Each of a V-twin's two exhaust pipes, 34.9 mm outside, needs a part that presses its end gas-tight against the cylinder head. About the port's centre, the head has two M8 studs 58 mm apart that stand 19 mm proud, on a lozenge-shaped seat 81 x 48 mm; a gasket of the same outline with a 32 mm hole, squeezed to 1 mm, lies between, the pipe ends 2 mm short of the gasket, and the nuts are 8 mm high with an 18 mm flange. The joint heats and cools with every run and stands in damp air, and 40,000 parts a year are needed.

Stainless 304 suits the pipe that is welded to it and doesn't rust on to the studs. The part is flat, so it is pierced and blanked from plate, then tumbled to take off the burrs.

- **Outline:** the lozenge follows the seat, so the gasket is pressed right out to its edge; only a ring 1.5 wide round its 32 hole lies free within the flange's bore. About 6.5 of metal remains round the bore and outside the stud holes.
- **Thickness 4.76:** the studs pull only at the two ends, and the middle must not bow away from the gasket. A 3.04 plate would bow (4.76 / 3.04)³ = 3.8 times as much. Gasket, plate and nut take 13.8 of the stud's 19.
- **Bore 35:** the pipe slips in with 0.1 to spare. As it stops 2 short of the sealing face, it can be welded from inside and the weld stays below that face.
- **Stud holes 9:** they let the flange settle on studs that a welded pipe doesn't meet exactly. The nuts' flanges still clear the pipe by about 2.5.

The part in CadQuery (millimetres):

```python
"""Exhaust flange."""

import cadquery as cq

PLATE = 4.76
PORT_STUDS = 58
PIPE_D = 34.9
FLANGE_T = PLATE
SIDES = (-1, 1)

CLEARANCE = {2.9: 3.2, 3: 3.2, 4: 4.5, 5: 5.5, 6: 6.6, 8: 9, 10: 11}

bore = PIPE_D + 0.1
t = FLANGE_T

plate = (
    cq.Workplane("XY")
    .polyline([(26.5, 0), (0, PORT_STUDS / 2 + 26), (-26.5, 0), (0, -PORT_STUDS / 2 - 26)])
    .close()
    .extrude(t)
    .edges("|Z")
    .edges("<X or >X")
    .fillet(24)
    .edges("|Z")
    .edges("<Y or >Y")
    .fillet(11)
)
plate = (
    plate.faces(">Z")
    .workplane(origin=(0, 0, t))
    .hole(bore)
    .faces(">Z")
    .workplane(origin=(0, 0, t))
    .pushPoints([(0, s * PORT_STUDS / 2) for s in SIDES])
    .hole(CLEARANCE[8])
)

result = plate
```
